Behind a balcony handrail, this part stops a hanging table from tipping away. The datum is the plane of the rail's top. Just above it lies the arm of a steel hook, 20 mm wide and 4 mm thick, with 6.5 mm slots whose end centres are 43 to 77, 95 to 117 and 135 to 157 mm from the rail's near face. A hand knob with an M6 stud, 16 mm long, reaches down through a slot and draws this part up against the arm with up to 2 kN. The rail is 10 to 120 mm wide and 40 mm deep, and every width must be held. It pushes on this part with up to 195 N, at worst at its lower edge. The table stays out in the rain. 40,000 a year.

The rail fills the space on one side, so the part is an L whose short arm points away from it, under the hook's arm, while the leg closes on the rail.

One stud hole would leave out the rail widths that fall on the webs between the slots. Two holes, 17 and 35 mm from the rail, overlap or meet everywhere from 8 to 140 mm.

With the push 40 mm down, the moment is 195 × 38 = 7,410 N mm. At a tapped hole in 20 × 4 mm strip that gives about 200 MPa, against a yield of 355 for S355. The 4 mm thickness also holds four turns of M6, enough for the 2 kN without a nut to lose.

The strip is cropped and folded with an 8 mm inside radius, then drilled and tapped in a jig. Zinc and powder protect it, with the threads masked for the powder. The leg reaches 120 mm below the rail's top and ends in an arc.

The part in CadQuery (millimetres):

```python
"""Jaw. Its leg closes behind the handrail; the knob draws its arm up against the hook's.
The plane of the rail's top is z = 4, and the rail's far face is y = 4."""

import cadquery as cq

M6 = 6
STRIP_W, STRIP_T, STRIP_R = 20, 4, 8
END_RISE, END_CHAMFER = 5, 1.5  # the leg's round end; the arm's corners
JAW_LEG, JAW_ARM = 120, 45
JAW_HOLES = (17, 35)  # the inner hole gives the rail widths between two slots


def bent_strip(width, arm, leg, radius, rise):
    """An L of strip. Its inside corner is the x axis; the arm runs to -y, the leg to -z and ends in an arc."""
    strip = (
        cq.Workplane("YZ")
        .moveTo(-arm, 0)
        .lineTo(-radius, 0)
        .tangentArcPoint((0, -radius), relative=False)
        .lineTo(0, -leg)
        .lineTo(STRIP_T, -leg)
        .lineTo(STRIP_T, -radius)
        .tangentArcPoint((-radius, STRIP_T), relative=False)
        .lineTo(-arm, STRIP_T)
        .close()
        .extrude(width / 2, both=True)
        .faces("<Y")
        .edges("|Z")
        .chamfer(END_CHAMFER)
    )
    end = (
        cq.Workplane("XZ")
        .moveTo(-width / 2, rise - leg)
        .threePointArc((0, -leg), (width / 2, rise - leg))
        .lineTo(width / 2, -leg - rise)
        .lineTo(-width / 2, -leg - rise)
        .close()
        .extrude(-STRIP_T)
    )
    return strip.cut(end)


jaw = (
    bent_strip(STRIP_W, JAW_ARM - STRIP_T, JAW_LEG - STRIP_T, STRIP_R, END_RISE)
    .faces(">Z")
    .workplane(origin=(0, 0, 0))
    .pushPoints([(0, STRIP_T - at) for at in JAW_HOLES])
    .hole(M6, STRIP_T)  # four turns of thread, which bear 9 kN against the knob's 2 kN at most
)

result = jaw
```
